This housing is the elbow of a robot arm and rides 700 mm out from the shoulder, so its weight counts. Measure x ahead of and z above the elbow axis, y along it from the robot's middle plane.

- Elbow gearbox: face y -84, spigot 140, eighteen M6 on 160. It runs in oil.
- Elbow motor, same axis: face y -32, spigot 80, four M6 on 115.
- Gear case: face x 148, eight M8 at (y, z) -73,187; -48,232; 25,232; 94,207; 94,151; 92,5; -22,1; -70,40. Two 6 mm dowels at -12,232 and -48,11. Three motors reach 174 back from that face, between y -63 and 80.
- A cover closes the far side at y 105.
- Three M25 and two M12 fittings enter from the front, below the gear case.
- Rubber buffers on the lower arm, y -119 to -91, radius 104 to 140, must meet a stop spanning 22° to 53° above forward.

Peak elbow torque 1,000 N m; IP67; 1,500 a year.

Weight out here loads the shoulder, so I cast the housing in A356, at well under half the density of iron. It is a sand-cast shell over one core, with walls of 7 mm and a little more where draft adds to it. Only beside the opening for the three motors is the near wall thinner, at 5 mm.

The far side is open almost to the rim, so that the elbow motor and the plugs of the other three can be reached. Behind the gearbox a closed round wall carries the motor and keeps the oil out of the cable space. A fill plug at the rear and a drain below reach through that wall.

Each gearbox screw passes on 1,000 / (18 × 0.08) = 0.7 kN. The stop is a lug cast on the near side, out to y -113, so it overlaps the buffers by 22 mm. At a radius of 122 mm it takes 8.2 kN. It is hollowed to avoid a thick lump of metal. The cable fittings screw into a thicker wall, milled flat at x 126.

CAD program (CadQuery, mm):

```python
"""Arm housing."""

import math
import cadquery as cq


def polar(r, angle, about=(0, 0)):
    return about[0] + r * math.cos(math.radians(angle)), about[1] + r * math.sin(math.radians(angle))


def circle_of(d, count, first=0):
    return [polar(d / 2, first + 360 * k / count) for k in range(count)]


def box(u0, v0, u1, v1):
    return [(u0, v0), (u1, v0), (u1, v1), (u0, v1)]


def centred(w, h, at=(0, 0)):
    return box(at[0] - w / 2, at[1] - h / 2, at[0] + w / 2, at[1] + h / 2)


def moved(points, by):
    return [(by[0] + u, by[1] + v) for u, v in points]


ELBOW_OFFSET = 115
STOCK = 3  # on the machined faces of castings
LEAD_IN = 0.5
REAM_ROOM = 0.6  # drilled hole under a reamer
OPENING_RADIUS = 10
PITCH = {3: 0.5, 4: 0.7, 5: 0.8, 6: 1, 8: 1.25, 10: 1.5, 12: 1.75}
PORT_PITCH = 1.5  # oil plugs and cable glands
OIL_PLUG = 12
DOWEL = 6
REDUCER_3_RIM, REDUCER_3_BODY, REDUCER_3_FLANGE = 176, 140, 36
REDUCER_3_CASE_SCREWS = circle_of(160, 18, 10)
ELBOW_MOTOR_PILOT = 80
ELBOW_MOTOR_SCREWS = circle_of(115, 4, 45)

ARM_FACE = -120  # output face of the elbow gearbox, REDUCER_3
HOUSING_SIDE, HOUSING_PARTING, HOUSING_RIM, HOUSING_FRONT = -82, -44, 105, 148
HOUSING = [(HOUSING_FRONT + 5, 246), (-92, 244), (-114, 150), (-114, 76), (-96, 62), (-94, -38), (-40, -94), (70, -94), (130, -76), (131, -12), (HOUSING_FRONT + 5, -11)]
HOUSING_RADII = [0, 24, 60, 10, 8, 70, 70, 40, 14, 0, 0]
HOUSING_STEPS = [(HOUSING_SIDE, [23, 12, 9, 6, 6, 6, 6, 26, 12, 42, 1]), (-55, [0.3] * 9 + [12, 0.3]), (HOUSING_PARTING, 0), (50, 2), (HOUSING_RIM + STOCK, [19, 4, 4, 4, 4, 4, 4, 4, 4, 3, 3])]
HOUSING_WALL = 7
HOUSING_BOSSES = [(-51, 207), (-54, 128), (113, 204)]
HOUSING_BOSS_END = -66  # inside
HOUSING_LUG = [(69, 88), (86, 66), (99, 40), (143, 58), (133, 119), (89, 119)]
MOTOR_3_FACE = -32
COVER = [(124, 226), (-91, 224), (-109, 150), (-109, 80), (-91, 64), (-89, -36), (-38, -89), (69, -89), (124, -68)]
COVER_SCREWS = [(112, 215), (15, 216), (-80, 213), (-100, 115), (-81, -20), (15, -80), (113, -61), (115, 80)]
COVER_LEDGE = 19
ELBOW_FILL, ELBOW_DRAIN, ELBOW_PLUG_FACE = (-64, 0), (14, -64), -89  # in the rear and the underside
HOUSING_EYE = (136, 180)
GLAND_FACE = 126
HOUSING_GLANDS = {"earth": (-32, -34), "signal": (-5, -53), "power": (28, -32), "lamp": (28, -63), "hose": (61, -53), "outlet": (87, -33)}  # (y, z), staggered for a socket spanner
CASE_SCREWS = [(-73, 72), (-48, 117), (25, 117), (94, 92), (94, 36), (92, -110), (-22, -114), (-70, -75)]  # (y, z) from axis 4, which lies ELBOW_OFFSET above the elbow axis
CASE_DOWELS = [(-12, 117), (-48, -104)]
MOTOR_PLATE = [(-75, 36), (-75, -45), (-50, -85), (11, -113), (73, -113), (96, -90), (96, -10), (80, 28), (80, 80), (68, 102), (-63, 102), (-63, 52)]

DIRECTION = {"X": cq.Vector(1, 0, 0), "Y": cq.Vector(0, 1, 0), "Z": cq.Vector(0, 0, 1)}


def across(axis, level):
    """The sketch plane across an axis: (y, z) across X, (x, z) across Y, (x, y) across Z."""
    name = {"X": "YZ", "Y": "XZ", "Z": "XY"}[axis]
    return cq.Plane.named(name, (DIRECTION[axis] * level).toTuple())


def spot(axis, at, level, way=1):
    """A place whose z points along the axis (way 1) or against it."""
    plane = across(axis, level)
    return cq.Location(cq.Plane(plane.toWorldCoords(at), plane.xDir, DIRECTION[axis] * way))


def outline(points, radius=0):
    """A polygon with round corners: one radius, a list of them, or a third number in a point."""
    radii = radius if isinstance(radius, list) else [p[2] if len(p) > 2 else radius for p in points]
    corners, edges = [], []
    for k, r in enumerate(radii):
        before, here, after = (cq.Vector(*points[(k + i) % len(points)][:2]) for i in (-1, 0, 1))
        a, b = (before - here).normalized(), (after - here).normalized()
        half = a.getAngle(b) / 2
        corners.append((here + a * (r / math.tan(half)), here + (a + b).normalized() * (r / math.sin(half) - r), here + b * (r / math.tan(half))) if r else (here,))
    for corner, following in zip(corners, corners[1:] + corners[:1]):
        if len(corner) > 1:
            edges.append(cq.Edge.makeThreePointArc(*corner))
        edges.append(cq.Edge.makeLine(corner[-1], following[0]))
    return cq.Face.makeFromWires(cq.Wire.assembleEdges(edges))


def winding(points):
    return math.copysign(1, sum(a[0] * b[1] - b[0] * a[1] for a, b in zip(points, points[1:] + points[:1])))


def inset(points, by):
    """The polygon with its sides moved inward, all alike or each by its own amount."""
    lines = []
    for a, b, t in zip(points, points[1:] + points[:1], by if isinstance(by, list) else [by] * len(points)):
        n = cq.Vector(a[1] - b[1], b[0] - a[0]).normalized() * winding(points)
        lines.append((n.x, n.y, n.x * a[0] + n.y * a[1] + t))
    return [((c * e - b * f) / (a * e - b * d), (a * f - c * d) / (a * e - b * d)) for (a, b, c), (d, e, f) in zip(lines[-1:] + lines, lines)]


def link_outline(a, ra, b, rb):
    """Two circles with their tangents."""
    lean = math.degrees(math.atan2(b[1] - a[1], b[0] - a[0]))
    half = math.degrees(math.acos((ra - rb) / math.dist(a, b)))
    wire = (
        cq.Workplane("XY")
        .moveTo(*polar(ra, lean + half, a))
        .threePointArc(polar(ra, lean + 180, a), polar(ra, lean - half, a))
        .lineTo(*polar(rb, lean - half, b))
        .threePointArc(polar(rb, lean, b), polar(rb, lean + half, b))
        .close()
    )
    return cq.Face.makeFromWires(wire.val())


def flank(a, b):
    """The face between two edges: a plane between lines, a cone between arcs about one axis."""
    start, along = a.positionAt(0), a.tangentAt(0)
    turn = (along - b.tangentAt(0)).Length
    if a.geomType() == "LINE" and turn < 1e-9:
        return cq.Face.makeFromWires(cq.Wire.makePolygon([start, a.positionAt(1), b.positionAt(1), b.positionAt(0)], close=True))
    if a.geomType() == "CIRCLE" and (a.arcCenter() - b.arcCenter()).cross(a.normal()).Length + turn < 1e-7:
        centre = a.arcCenter()
        section = cq.Face.makeFromWires(cq.Wire.makePolygon([start, b.positionAt(0), b.arcCenter(), centre], close=True))
        sector = cq.Solid.revolve(section, math.degrees(a.Length() / a.radius()), centre, centre + (start - centre).cross(along))
        return next(face for face in sector.Faces() if face.geomType() in ("CONE", "CYLINDER"))
    return cq.Face.makeRuledSurface(a, b)


def lofted(axis, layers):
    """Straight flanks between sketches, each (level, sketch)."""
    faces = [face.moved(cq.Location(across(axis, level))) for level, face in layers]
    sides = [flank(a, b) for low, high in zip(faces, faces[1:]) for a, b in zip(low.Edges(), high.Edges())]
    return cq.Workplane(obj=cq.Solid.makeSolid(cq.Shell.makeShell([faces[0], *sides, faces[-1]])).fix())


def drafted(axis, points, radius, steps):
    """A pad or pocket with sloping sides; each step is (level, inset)."""
    even = not any(isinstance(by, list) for _, by in steps) and not isinstance(radius, list)
    turns = [winding([points[k - 1], p, points[(k + 1) % len(points)]]) * winding(points) for k, p in enumerate(points)]
    if even and max(abs(by - steps[0][1]) for _, by in steps) < radius:
        return lofted(axis, [(level, outline(inset(points, by), [radius - turn * (by - steps[0][1]) for turn in turns])) for level, by in steps])
    return lofted(axis, [(level, outline(inset(points, by), radius)) for level, by in steps])


def slab(axis, face, start, end):
    return cq.Solid.extrudeLinear(face.moved(cq.Location(across(axis, start))), DIRECTION[axis] * (end - start))


def turned(profile):
    """Revolves (radius, level) points about Z."""
    face = outline(profile).moved(cq.Location(cq.Plane.named("XZ")))
    return cq.Solid.revolve(face, 360.0, cq.Vector(0, 0, 0), cq.Vector(0, 0, 1))


def rounds(axis, places, d, start, end):
    return cq.Workplane("XY").newObject([cq.Solid.makeCylinder(d / 2, end - start).moved(spot(axis, at, start)) for at in places])


def bosses(axis, places, d, foot, top, draft=6):
    """Cast bosses, d across at the top."""
    high, way = abs(top - foot), math.copysign(1, top - foot)
    cone = cq.Solid.makeCone(d / 2 + high * math.tan(math.radians(draft)), d / 2, high)
    return cq.Workplane("XY").newObject([cone.moved(spot(axis, at, foot, way)) for at in places])


def swept_by(kind, axis, places, size, top, floor):
    """The metal that a machined feature takes away."""
    deep, way = abs(top - floor), math.copysign(1, top - floor)
    if kind in ("face", "pocket"):
        faces = [outline(places)] if kind == "face" else [outline(centred(*size[:2], at), size[2]) for at in places]
        return [slab(axis, face, floor, top) for face in faces]
    r = size / 2
    profile = [(0, 0), (r, 0), (r, -deep), (0, -deep)]
    if kind in ("seat", "ream"):
        profile[1:2] = [(r + LEAD_IN, 0), (r, -LEAD_IN)]
    if kind == "ream":
        profile[4:] = [(r - 0.1, -deep), (r - 0.1, -deep - REAM_ROOM), (0, -deep - REAM_ROOM)]
    if kind in ("tap", "port"):
        pitch = PITCH[size] if kind == "tap" else PORT_PITCH
        core, end = r - pitch / 2, -deep - 2 * pitch
        profile[3:] = [(core, -deep), (core, end), (0, end)]
    tool = turned(profile)
    return [tool.moved(spot(axis, at, top, way)) for at in places]


CENTRE = [(0, 0)]
REDUCER_3_SEAT = ARM_FACE + REDUCER_3_FLANGE
AXIS_4_AT = (0, ELBOW_OFFSET)
HOUSING_OPENING = inset(COVER, [19] * 5 + [14] + [19] * 3)
HOUSING_WINDOW = moved(inset(MOTOR_PLATE, -2), AXIS_4_AT)


def arm_housing_skin():
    return (
        drafted("Y", HOUSING, HOUSING_RADII, HOUSING_STEPS)
        .union(bosses("Y", HOUSING_BOSSES, 22, HOUSING_SIDE + 4, HOUSING_SIDE - 6, 15))
        # the feet of the bosses
        .edges("%CIRCLE")
        .filter(lambda e: abs(e.Center().y - HOUSING_SIDE) < 0.001 and 12 < e.radius() < 13)
        .fillet(2)
        .union(bosses("Y", CENTRE, REDUCER_3_RIM, HOUSING_SIDE + 12, REDUCER_3_SEAT - STOCK, 4))
        .union(drafted("Y", HOUSING_LUG, 5, [(HOUSING_SIDE + 2, -2), (-113, 1)]))
        .faces("<Y")
        .edges()
        .fillet(3)
        .cut(lofted("Y", [(y, link_outline((102, 92), r, (150, 86), r + 4)) for y, r in ((HOUSING_SIDE - 4, 10), (-114, 13))]))
        .union(drafted("Y", box(-104, 26, -84, 44), 3, [(HOUSING_SIDE + 2, 1), (HOUSING_PARTING, 0), (-38, 1)]))  # zero mark
    )


def arm_housing_room():
    wall = HOUSING_WALL
    inner = [(HOUSING_FRONT - 20, 246), *HOUSING[1:8], (HOUSING_FRONT - 20, -77)]
    steps = [(HOUSING_SIDE + wall, [27, 17, 14, 12, 12, 12, 12, 32, 14]), (-52, wall), (48, wall + 2), (HOUSING_RIM - COVER_LEDGE, [22] + [wall + 4] * 8)]
    motor_seat = turned([(0, REDUCER_3_SEAT - STOCK), (66, REDUCER_3_SEAT - STOCK), (61, -53, 4), (34, -53), (34, -20), (0, -20)])
    return (
        drafted("Y", inner, [8, 17, 50, 6, 12, 60, 60, 30, 8], steps)
        .cut(bosses("Y", CENTRE, 134, HOUSING_SIDE, MOTOR_3_FACE + STOCK, 12))
        .cut(bosses("Y", CENTRE, 182, HOUSING_SIDE, -60, 3))
        .cut(rounds("X", [ELBOW_FILL], 22, -100, -58))
        .cut(rounds("Z", [ELBOW_DRAIN], 22, -100, -58))
        .cut(bosses("Y", HOUSING_BOSSES, 20, HOUSING_SIDE, HOUSING_BOSS_END))
        .cut(drafted("Y", box(GLAND_FACE - 10, -90, 140, -8), 3, [(-70, 0), (HOUSING_RIM, 1)]))
        .cut(bosses("X", [HOUSING_GLANDS["earth"]], 14, GLAND_FACE - 5, GLAND_FACE - 19))
        .union(slab("Y", outline(HOUSING_OPENING, OPENING_RADIUS), HOUSING_RIM - COVER_LEDGE - 2, HOUSING_RIM + STOCK))
        .union(slab("X", outline(HOUSING_WINDOW, 10), HOUSING_FRONT - 36, HOUSING_FRONT + 8))
        .cut(bosses("Y", COVER_SCREWS[-1:], 15, HOUSING_RIM, HOUSING_RIM - COVER_LEDGE))
        .union(motor_seat.moved(spot("Y", (0, 0), 0)))
    )


# kind, axis, places, size, top, floor
ARM_HOUSING_CUTS = [
    ("mill", "Y", CENTRE, REDUCER_3_RIM + 6, REDUCER_3_SEAT - STOCK - 1, REDUCER_3_SEAT),
    ("seat", "Y", CENTRE, REDUCER_3_BODY, REDUCER_3_SEAT, REDUCER_3_SEAT + 17),
    ("tap", "Y", REDUCER_3_CASE_SCREWS, 6, REDUCER_3_SEAT, REDUCER_3_SEAT + 14),
    ("spot", "Y", HOUSING_BOSSES, 26, HOUSING_SIDE - 7, HOUSING_SIDE - 4),
    ("tap", "Y", HOUSING_BOSSES, 8, HOUSING_SIDE - 4, HOUSING_SIDE + 8),
    ("face", "Y", box(-120, -100, 160, 250), 0, HOUSING_RIM + STOCK + 1, HOUSING_RIM),
    ("spot", "Y", circle_of(88, 8), 50, MOTOR_3_FACE + STOCK + 1, MOTOR_3_FACE),
    ("seat", "Y", CENTRE, ELBOW_MOTOR_PILOT, -53, MOTOR_3_FACE + STOCK + 1),
    ("tap", "Y", ELBOW_MOTOR_SCREWS, 6, MOTOR_3_FACE, MOTOR_3_FACE - 15),
    ("tap", "Y", COVER_SCREWS, 6, HOUSING_RIM, HOUSING_RIM - 13),
    ("spot", "Y", [HOUSING_EYE], 20, HOUSING_RIM, HOUSING_RIM - 1),
    ("tap", "Y", [HOUSING_EYE], 8, HOUSING_RIM, HOUSING_RIM - 14),
    ("face", "X", box(-90, -16, 112, 252), 0, HOUSING_FRONT + 6, HOUSING_FRONT),
    ("tap", "X", moved(CASE_SCREWS, AXIS_4_AT), 8, HOUSING_FRONT, HOUSING_FRONT - 18),
    ("ream", "X", moved(CASE_DOWELS, AXIS_4_AT), DOWEL, HOUSING_FRONT, HOUSING_FRONT - 9),
    ("pocket", "X", [(28, -46)], (140, 64, 11), GLAND_FACE + 5.5, GLAND_FACE),
    ("port", "X", [HOUSING_GLANDS["outlet"]], 12, GLAND_FACE, GLAND_FACE - 24),
    ("port", "X", [HOUSING_GLANDS["lamp"]], 12, GLAND_FACE, GLAND_FACE - 14),
    ("port", "X", [HOUSING_GLANDS[n] for n in ("hose", "power", "signal")], 25, GLAND_FACE, GLAND_FACE - 14),
    ("tap", "X", [HOUSING_GLANDS["earth"]], 6, GLAND_FACE, GLAND_FACE - 13),
    ("spot", "X", [ELBOW_FILL], 20, ELBOW_PLUG_FACE - 7, ELBOW_PLUG_FACE),
    ("port", "X", [ELBOW_FILL], OIL_PLUG, ELBOW_PLUG_FACE, -59),
    ("spot", "Z", [ELBOW_DRAIN], 20, ELBOW_PLUG_FACE - 7, ELBOW_PLUG_FACE),
    ("port", "Z", [ELBOW_DRAIN], OIL_PLUG, ELBOW_PLUG_FACE, -57),
]

machining = cq.Workplane("XY").newObject([tool for cut in ARM_HOUSING_CUTS for tool in swept_by(*cut)])

result = arm_housing_skin().cut(arm_housing_room()).cut(machining)
```
